A robot's antenna rod stands in a steel clamp tube beside a square mast post, and branches push at the antenna's tip with up to 30 N from any side. The tube is already joined to a plate on the post's top; this part steadies it lower down. The post is 35 mm square with 4 mm corner radii. The tube is 30 mm in diameter and leans 18°, its foot away from the post. At 22 mm below the post's top, where this part goes, the tube's axis is 69.8 mm from the post's axis, and the push arrives as 660 N sideways. Post and tube are mild steel, painted after assembly and out in all weathers. Needed: 120 a year.

A flat plate set level between post and tube is stiffest in the direction of the sideways push. I make it of S235, 4 mm thick and 22 mm wide, laser cut and welded at both ends.

The load acts 52.3 mm from the post's face, so the root sees 660 × 52.3 = 34.5 N m. On 4 × 22²/6 = 323 mm³ that is 107 MPa, under half the yield strength.

The width of 22 mm leaves 2.5 mm of the post's flat on each side for the weld.

The far end is hollowed to a radius of 15.2 mm to fit round the tube. Because the tube leans, it comes nearer to the post at the plate's upper face than at the lower one. The hollow is therefore set back 1.3 mm, so that the square-cut edge just clears the tube at the top and the weld fills the gap below.

The part in build123d (millimetres):

```python
"""Clamp stay. The post's axis is x = y = 0 and the tube lies toward -y; z = 0 is the stay's underside, 24 mm below the post's top."""

import math
from build123d import *

POST = 35
HEAD_T = 4
ROD_LEAN = 18
ROD_OFF = 62
CLAMP_D = 30
CLAMP_LUG = 22
STAY_DROP = 24
CLAMP_SADDLE = (CLAMP_D / 2 + 0.2, 1.3)  # radius of the hollow, and its set-back toward the post for the lean


def clamp_lug(root, drop):
    """From y = root to the clamp tube. Drop counts from the middle of the 4 mm plate on the post's top, where the tube's axis is ROD_OFF from the post's, to the middle of this one."""
    reach, (saddle, back) = ROD_OFF + drop * math.tan(math.radians(ROD_LEAN)), CLAMP_SADDLE
    with BuildSketch() as lug:
        with Locations((0, root)):
            Rectangle(CLAMP_LUG, reach + root, align=(Align.CENTER, Align.MAX))
        with Locations((0, back - reach)):
            Circle(saddle, mode=Mode.SUBTRACT)
    return lug.sketch


with BuildPart() as stay:
    extrude(clamp_lug(-POST / 2, STAY_DROP), amount=HEAD_T)

result = stay.part
```
